A slot 12 mm wide runs along the top of a slider with a 520 mm base, and a moving carriage stands in it; the slot has to stay shut to dust everywhere else. Two magnet strips, 3 mm wide, line its edges from 6 to 9 mm off the middle. The closure passes through the carriage, which lifts it 5 mm over a length of 44 mm and travels at 400 mm/s, with 19.4 mm between its pads, and it must be down again within 24.5 mm on either side. Both ends are held by pairs of M3 screws 9 mm apart, 4.5 mm from the base's ends. We need 6,000 a year, and they should be easy to replace.

It must cling to magnets and bend with every stroke, which points to full-hard 301: cold rolling makes this stainless both springy and magnetic. The foil is slit to 18 mm, so it covers both magnets fully and passes the pads with 0.7 mm each side, then pierced and cut to length.

Thickness follows from the bend. The way up and down is two arcs of 30 mm radius joined by a short straight at 20°, which needs 24.3 mm. At 0.1 mm thick the stress is E t / 2R = 190,000 x 0.1 / 60, about 320 MPa. That is elastic, so the strip leaves the die flat and the hump simply travels along with the carriage.

One end has two round 3.4 mm holes. The other has slots 2 mm longer, where the slack is set before the screws are tightened.

CAD program (FreeCAD, mm):

```python
"""Dust strip. As it lies: the carriage lifts it off the magnets, and the hump travels with the carriage."""

import math
import FreeCAD as App
import Part
from FreeCAD import Vector

STROKE = 400
OVERTRAVEL = 4
BASE_L = 520
CARRIAGE_X = (BASE_L + STROKE) / 2 + OVERTRAVEL
CLEAR = {2: 2.2, 2.5: 2.7, 3: 3.4}
TOP_Z = 40
STRIP_W, STRIP_T = 18, 0.1  # thickness
HUMP_RISE, HUMP_R, HUMP_ANGLE = 5, 30, 20  # the strip's way over the carriage
CLAMP_L = 8.5
CLAMP_X = 4.5
CLAMP_SCREW_Y = 4.5
STRIP_SET = 2
PAD_X = 11.5
PAD_L = 16
SEAT_L = 2.5  # the cover stands on these steps beyond the pads
PADS_END_X = PAD_X + PAD_L / 2
NECK_X = PADS_END_X + SEAT_L


def tan(degrees):
    return math.tan(math.radians(degrees))


HUMP_ARC_X = HUMP_R * math.sin(math.radians(HUMP_ANGLE))
HUMP_ARC_Z = HUMP_R * (1 - math.cos(math.radians(HUMP_ANGLE)))
HUMP_RUN = 2 * HUMP_ARC_X + (HUMP_RISE - 2 * HUMP_ARC_Z) / tan(HUMP_ANGLE)
HUMP_Z = TOP_Z + STRIP_T / 2 + HUMP_RISE


def point(x, z):
    """Point of the profile, on the strip's side."""
    return Vector(x, -STRIP_W / 2, z)


def descent(x, way, lift):
    """Lines of the strip's way down from the hump's edge at x, lifted off its middle plane."""
    sin, cos = math.sin(math.radians(HUMP_ANGLE)), math.cos(math.radians(HUMP_ANGLE))
    half_sin, half_cos = math.sin(math.radians(HUMP_ANGLE / 2)), math.cos(math.radians(HUMP_ANGLE / 2))
    top, foot = point(x, HUMP_Z + lift), point(x + way * HUMP_RUN, HUMP_Z - HUMP_RISE + lift)
    upper = point(x + way * (HUMP_ARC_X + lift * sin), HUMP_Z - HUMP_ARC_Z + lift * cos)
    lower = point(x + way * (HUMP_RUN - HUMP_ARC_X + lift * sin), HUMP_Z - HUMP_RISE + HUMP_ARC_Z + lift * cos)
    upper_r, lower_r = HUMP_R + lift, HUMP_R - lift
    upper_mid = point(top.x + way * upper_r * half_sin, top.z - upper_r * (1 - half_cos))
    lower_mid = point(foot.x - way * lower_r * half_sin, foot.z + lower_r * (1 - half_cos))
    lines = [
        Part.Arc(top, upper_mid, upper).toShape(),
        Part.makeLine(upper, lower),
        Part.Arc(lower, lower_mid, foot).toShape(),
    ]
    return top, foot, lines


def slot(x, y, z, length, width, height):
    """Upright slot along x, its length taken between the centres of its ends."""
    a, r = length / 2, width / 2
    wire = Part.Wire([
        Part.makeLine(Vector(x - a, y - r, z), Vector(x + a, y - r, z)),
        Part.Arc(Vector(x + a, y - r, z), Vector(x + a + r, y, z), Vector(x + a, y + r, z)).toShape(),
        Part.makeLine(Vector(x + a, y + r, z), Vector(x - a, y + r, z)),
        Part.Arc(Vector(x - a, y + r, z), Vector(x - a - r, y, z), Vector(x - a, y - r, z)).toShape(),
    ])
    return Part.Face(wire).extrude(Vector(0, 0, height))


STRIP_END = CLAMP_X - CLAMP_L / 2
CLAMP_SCREWS = [(x, s * CLAMP_SCREW_Y) for x in (CLAMP_X, BASE_L - CLAMP_X) for s in (-1, 1)]

edges = []
for lift in (-STRIP_T / 2, STRIP_T / 2):
    tops = []
    for way, end in ((-1, STRIP_END), (1, BASE_L - STRIP_END)):
        top, foot, lines = descent(CARRIAGE_X + way * NECK_X, way, lift)
        edges += lines
        edges.append(Part.makeLine(foot, point(end, foot.z)))
        tops.append(top)
    edges.append(Part.makeLine(*tops))
for end in (STRIP_END, BASE_L - STRIP_END):
    edges.append(Part.makeLine(point(end, TOP_Z), point(end, TOP_Z + STRIP_T)))
profile = Part.Face(Part.Wire(Part.sortEdges(edges)[0]))
strip = profile.extrude(Vector(0, STRIP_W, 0))

holes = [Part.makeCylinder(CLEAR[3] / 2, STRIP_T + 2, Vector(x, y, TOP_Z - 1)) for x, y in CLAMP_SCREWS[:2]]
holes += [slot(x, y, TOP_Z - 1, STRIP_SET, CLEAR[3], STRIP_T + 2) for x, y in CLAMP_SCREWS[2:]]
strip = strip.cut(holes)

result = strip
Part.show(result)
```
